- Turns a lead screw's rotation into a pipette piston's stroke. Heights are in mm above the piston's steel head at zero position.
- Lead screw: 5 × 0.8 thread, 15 turns a second, lower end at 30.2, full thread from 32.9 up, hub at 65.7. Torque: 2.2 N mm at most.
- Two rails, 9.44 apart and 10 deep, beside the screw.
- Travel: 24.7 up, 2.5 down. Hard stops lie 1 further up, on the hub, and 0.5 further down, on a ledge at 31.5.
- Holes to pass on the way to the piston: 8.5 through that ledge, 8.4 from 26.2 to 27.7.
- Magnet, 6 × 4: must touch the head, which it holds with 7 to 11 N. Piston drag: 3.3 N.
- Light sensor: beam at 34.5, in a slot 2.2 wide, 5 to 8.2 behind the axis; to be cut from zero down to the lower stop.
- Greased, indoors. 10,000 a year.

One acetal moulding serves as nut, push tube and sensor flag. Acetal slides well on a steel screw, so the thread is formed in the part itself.

The 9.2 mm square block has 0.12 mm of play at each rail, which stops it turning. Its thread is 10 mm long; at the lower stop about 4 mm, or five turns, still engage.

The tube is 34.3 mm long and tapers from 8.2 to 7.6 mm. At the lower stop it measures 8.13 mm in the 8.4 mm hole. As the slider rises, the screw dives into the tube, so the bore is 5.2 to 5.65 mm.

The magnet is pressed into a 5.9 mm pocket 3.8 mm deep. It stands 0.2 mm proud, so no plastic holds it off the steel head.

The flag is 1.1 mm thick and 4.5 mm high. Its lower edge meets the beam at zero, and it still covers the beam 3 mm lower.

The model, in OpenSCAD:

```openscad
// Slider. z = 0 is the tube's lower end, 0.2 above the piston's steel head at zero position; +y is behind the axis.
// PISTON_Z, MAGNET_Z, SLIDER_Z and ROOF_Z (the ledge) are heights above the lower end of the pipette's tip.

$fn = 96;

PISTON_Z = 103.3;
PISTON_L = 42;
PISTON_HEAD = [9, 2];
MAGNET = [6, 4];
BLOW_OUT = 2.5;
LEAD_THREAD = [5, 0.8];
NUT_L = 10;
LOWEST = -BLOW_OUT - 0.5;
MAGNET_Z = PISTON_Z + PISTON_L + PISTON_HEAD[1];
SLIDER_Z = MAGNET_Z + 0.2;
ROOF_Z = 178.8;
SLIDER_W = 9.2;
SLIDER_H = 5.5;
TUBE_D = 8.2;
FLAG_H = 4.5;
TUBE_L = ROOF_Z - LOWEST - SLIDER_Z;

top = TUBE_L + SLIDER_H;
seat = MAGNET[0] - 0.1;
pocket = MAGNET_Z + MAGNET[1] - SLIDER_Z;

corner_r = 0.8;
draft = 0.6;
flag = [1.1, 3.6];
eps = 0.01;

// A round piece, from (diameter, z) along half its section.
module revolved(points) {
    rotate_extrude()
        polygon([for (p = points) [p[0] / 2, p[1]]]);
}

// A square block with rounded corners, its sides drafted inwards.
module block() {
    c = SLIDER_W / 2 - corner_r;
    hull()
        for (x = [-c, c], y = [-c, c])
            translate([x, y, 0])
                cylinder(h = SLIDER_H, r1 = corner_r, r2 = corner_r - SLIDER_H * tan(draft));
}

module flag() {
    inset = 2 * FLAG_H * tan(draft);
    linear_extrude(height = FLAG_H, scale = [1 - inset / flag[0], 1 - inset / flag[1]])
        square(flag, center = true);
}

module slider() {
    difference() {
        union() {
            translate([0, 0, TUBE_L])
                block();
            translate([0, SLIDER_W / 2 + 1, TUBE_L])  // the flag
                flag();
            revolved([
                [0, 0], [TUBE_D - 0.6, 0], [TUBE_D, TUBE_L],
                [TUBE_D, TUBE_L + eps], [0, TUBE_L + eps]
            ]);
        }
        revolved([
            [0, -eps], [seat, -eps], [seat, pocket], [5.65, pocket],
            [5.2, top - NUT_L], [LEAD_THREAD[0], top - NUT_L],
            [LEAD_THREAD[0], top + eps], [0, top + eps]
        ]);
    }
}

slider();
```
